The arm links a panning spindle to the tilt gear of a 4 kg camera head. Look at it from the side: origin on the tilt axis, x back, y up.

All neighbours but the outer cover and the tilt motor meet one plane, 14 mm beside the neck's middle:
- Spindle foot: M6 threads at (±19, 318.5), under a flange at y = 327.
- Gear case: M3 threads at (−12, 23), (−20, −16.5), (11, −21.5), (14, 25) and 3 mm dowels at (−26, 0), (2, 26), in axes turned 38° clockwise. The case is open on this side and full of grease.
- Tilt motor: 32 mm across, its axis at x = 27 in the gear case's axes, from y = 38 up. It reaches 2 mm past the plane, beside the arm.
- Pivot bearing, 12 × 28 × 8 mm, sealed, at the origin.
- Tilt stop: a 6 mm pin, 18.5 mm from the origin at 199°, which takes 8 N m from a flat on the head's pivot, 9.6 mm from the tilt axis.
- Two covers, M3 at (48, 295), (119, 165), (−29, 22).

Between y = 160 and 205 stay at least 100 mm back, because the head swings there. A hand may push the head with 40 N. 250 a year.

Since spindle and gear case meet the same plane, a flat plate does the job. It is laser-cut from 12 mm 6061. Then the bearing's seat is bored, and a jig that locates in that seat places the holes, so gear centres don't depend on the laser. The top edge does: at y = 327 it would lie hard against the spindle's flange, and the M6 holes have only 0.3 mm of play to take up an edge that comes out proud. So it lies at y = 326.5, 0.5 mm short of the flange.

The shape leaves the spindle, swings back to x = 108 mm to let the head pass, and returns to the tilt axis. At the bend it is 21 mm wide. Head, gear and a 40 N push down make about 17 N m there, roughly 19 MPa. The same push from the side, 150 mm below the tilt axis, bends the plate across its thickness: 40 × 0.34 = 14 N m on 21 × 12² / 6 = 504 mm³ is 27 MPa, and nearly 40 MPa with the weight. 6061-T6 yields at about 240 MPa, so 12 mm is chosen for stiffness and for the bearing: 8 mm of seat leaves a 4 mm shoulder.

The lower end widens to the gear case's outline and serves as its lid, which saves a part. Two reamed dowel holes line up both pivot bearings. The stop pin is pressed into the same plate. The flat pushes it square to itself, at a lever of √(18.5² − (9.6 + 3)²) = 13.5 mm, so the pin sees 8 / 0.0135 = 590 N.

The part in CadQuery (millimetres):

```python
"""Neck arm. The neck's spine; its lower end is the gear case's lid and holds one bearing of the pivot and the stop pin. z = 0 is the plane that its neighbours meet, 14 beside the neck's middle."""

import math
import cadquery as cq

CLEAR = {3: 3.4, 4: 4.5, 5: 5.5, 6: 6.6, 8: 9, 12: 13}
SEAT_PRESS = 0.02
DOWEL_PRESS = 0.025
SIDES = (1, -1)


def polar(radius, angle):
    return radius * math.cos(math.radians(angle)), radius * math.sin(math.radians(angle))


def turn(point, angle):
    x, y = point
    c, s = polar(1, angle)
    return x * c - y * s, x * s + y * c


SEAM_Z = 1898  # height above the floor from which the spindle's own heights count
PIVOT_Z = 1500  # the tilt axis, which crosses the pan axis
TILT_UP = 27
TILT_DOWN = 65
FLANGE_Z = (-71, -61)
FOOT_Z = -88
ARM_TOP = SEAM_Z + FLANGE_Z[0] - PIVOT_Z - 0.5  # short of the spindle's flange, since a laser-cut edge may come out proud
ARM_LEAN = 38
ARM_Z = (14, 26)
NECK_SCREWS = [(48, 295), (119, 165), polar(36.5, 180 - ARM_LEAN)]
ARM_LINE = [(-27, ARM_TOP, 3), (-27, 305, 8), (38, 283, 40), (108, 234, 50), (108, 143, 40)]  # x, y, radius along its inner edge
ARM_BACK = [(129, 136, 50), (129, 236, 65), (50, 312, 20), (27, 318, 6), (27, ARM_TOP, 3)]
ARM_BOLTS = [(s * 19, SEAM_Z + (FOOT_Z + FLANGE_Z[0]) / 2 - PIVOT_Z) for s in SIDES]
TILT_BEARING = (12, 28, 8)
TILT_STOP_R = 18.5
TILT_STOP_PIN = (6, 16)
CASE_X = 41
CASE_Y = (-25, 32)
CASE_CORNER = 10
CASE_SCREWS, CASE_DOWELS = [(-12, 23), (-20, -16.5), (11, -21.5), (14, 25)], [(-26, 0), (2, 26)]


def rounded(points):
    """A polygon from (x, y, radius) corners."""
    corners = [p[:2] for p in points]
    sketch = cq.Sketch().polygon([*corners, corners[0]])
    for x, y, radius in points:
        sketch = sketch.reset().vertices(cq.selectors.NearestToPointSelector((x, y, 0))).fillet(radius)
    return sketch.reset()


PIVOT_SEAT = TILT_BEARING[1] - SEAT_PRESS


def along_arm(points):
    """Points of the gear case, as the neck sees them."""
    return [(*turn(p[:2], -ARM_LEAN), *p[2:]) for p in points]


ARM_T = ARM_Z[1] - ARM_Z[0]
ARM_HOLES = {  # points, diameter
    "spindle": (ARM_BOLTS, CLEAR[6]),
    "case": (along_arm(CASE_SCREWS), CLEAR[3]),
    "dowels": (along_arm(CASE_DOWELS), 3.02),
    "stop": ([polar(TILT_STOP_R, 180 + (TILT_DOWN - TILT_UP) / 2)], TILT_STOP_PIN[0] - DOWEL_PRESS),
    "covers": (NECK_SCREWS, 3)}
BEARING_RELIEF = 22


def arm_flat():
    lid = along_arm([(18, CASE_Y[1], 7), (CASE_X, CASE_Y[1], 4), (CASE_X, CASE_Y[0], CASE_CORNER), (16, CASE_Y[0], 10), (6, -31, 15), (-18, -31, 26), (-46, 0, 8), (-3, 45, 20)])
    return rounded([*ARM_LINE, *lid[::-1], *ARM_BACK])


arm = (
    cq.Workplane("XY")
    .placeSketch(arm_flat())
    .extrude(ARM_T)
    .cut(cq.Workplane("XY").circle(PIVOT_SEAT / 2).extrude(TILT_BEARING[2]))
    .cut(cq.Workplane("XY").circle(BEARING_RELIEF / 2).extrude(ARM_T))
)
for points, d in ARM_HOLES.values():
    arm = arm.cut(cq.Workplane("XY").pushPoints(points).circle(d / 2).extrude(ARM_T))

result = arm
```
